A press starts its timer when a magnet on the hand lever passes a switch. The magnet sits in a 14 mm round pin, and this bracket carries the pin on the lever.

All positions are with the lever up, from the lever's pivot axis and middle plane.

- Lever: a cast face 87 mm behind the pivot, 27 mm wide, facing forwards, with M5 threads 38 and 50 mm above the pivot. From the middle plane it falls back by 1.5° to each side, as draft.
- Pin: upright, its axis 54 mm to the left and 38 mm behind, its top 59 mm up. A hand knob with an M5 stud clamps it from the left, 52 mm up.
- The lever turns 124° forwards. A fixed guard, 29 to 45 mm to the left, has its top edge 38 mm up and a front edge that slopes from 16 mm in front at that height to 61 mm in front, 34 mm below the pivot.
- Load: finger force on the knob.
- 400 a year, in plain sight.

The bracket must reach forwards and to the left from the lever's face, over a guard that it may not touch. I fold it from one piece of 3 mm mild steel, tumbled and zinc plated; a laser and a press brake need no special tool.

A flange 32 mm wide lies on the lever's face, with two 5.5 mm holes for the M5 screws. As cast, that face is a ridge 0.35 mm high with both screws on it, and the flange can rock by 1.5° either way, which shifts the pin by 1.9 mm. The face must be milled flat, 0.4 mm off its middle, before the bracket is fitted. From its top a shelf runs forwards 66 mm above the pivot and widens to the left. There a lip turns down, with its inner face 61 mm from the middle plane. The pin lies against it, and the knob's stud passes through a 5.5 mm hole.

A second lip, 18 mm deep overall, turns down along the front edge. It ends 48 mm above the pivot, 10 mm over the guard. With the lever turned forwards it comes to rest in front of the guard's sloping edge. The lips are not joined at the corner, so nothing is welded.

The part in CadQuery (millimetres):

```python
"""Striker. Its shelf lies on z = 0, upside down; x runs to the left, y to the rear of the pivot."""

from math import dist, sqrt
import cadquery as cq

LEVER_ROOT = 87
STRIKER_T, STRIKER_W, STRIKER_LOW, STRIKER_TOP, STRIKER_FRONT, STRIKER_LIP = 3, 32, 31, 66, 25, 18
STRIKER_SCREWS = (38, 50)
WAND_D = 14
WAND_U = 38
WAND_X = -54
WAND_TOP = 59
WAND_KNOB = 7


def rounded(corners, t):
    """A plate with an outline through (x, y, radius) corners."""
    plate = cq.Workplane("XY").polyline([c[:2] for c in corners]).close().extrude(t)
    for x, y, radius in corners:
        if radius:
            plate = plate.edges("|Z").edges(cq.selectors.NearestToPointSelector((x, y, t / 2))).fillet(radius)
    return plate


def flange(a, b, t, length):
    """A flange folded up on the left of a panel's edge a-b."""
    width, lift = dist(a, b), 2 * t
    dx, dy = (b[0] - a[0]) / width, (b[1] - a[1]) / width
    s = sqrt(0.5)
    return (
        cq.Workplane(cq.Plane(origin=(*a, 0), xDir=(-dy, dx, 0), normal=(dx, dy, 0)))
        .moveTo(0, 0)
        .threePointArc((lift * s, lift - lift * s), (lift, lift))
        .lineTo(lift, lift + length)
        .lineTo(t, lift + length)
        .lineTo(t, lift)
        .threePointArc((t * s, lift - t * s), (0, t))
        .close()
        .extrude(width)
    )


t, rear, front, half = STRIKER_T, LEVER_ROOT - 2 * STRIKER_T, STRIKER_FRONT + 2 * STRIKER_T, STRIKER_W / 2
inner, outer = -WAND_X - 26, -WAND_X + WAND_D / 2 - t

wand_hole = (
    cq.Workplane("YZ", origin=(outer + 2 * t, 0, 0))
    .pushPoints([(WAND_U, STRIKER_TOP - WAND_TOP + WAND_KNOB)])
    .circle(5.5 / 2)
    .extrude(-t)
)
screw_holes = (
    cq.Workplane("XZ", origin=(0, LEVER_ROOT - t, 0))
    .pushPoints([(0, STRIKER_TOP - v) for v in STRIKER_SCREWS])
    .circle(5.5 / 2)
    .extrude(-t)
)

striker = (
    rounded([(inner, front, 0), (outer, front, 0), (outer, front + 15, 0), (half, rear - 10, 3), (half, rear, 0), (-half, rear, 0),
             (-half, rear - 16, 4), (inner, front + 10, 3)], t)
    .union(flange((-half, rear), (half, rear), t, STRIKER_TOP - STRIKER_LOW - 2 * t))
    .union(flange((outer - 0.5, front), (inner, front), t, STRIKER_LIP - 2 * t))
    .union(flange((outer, front + 15), (outer, front + 0.5), t, STRIKER_LIP - t))
    .cut(wand_hole)
    .cut(screw_holes)
)

result = striker
```
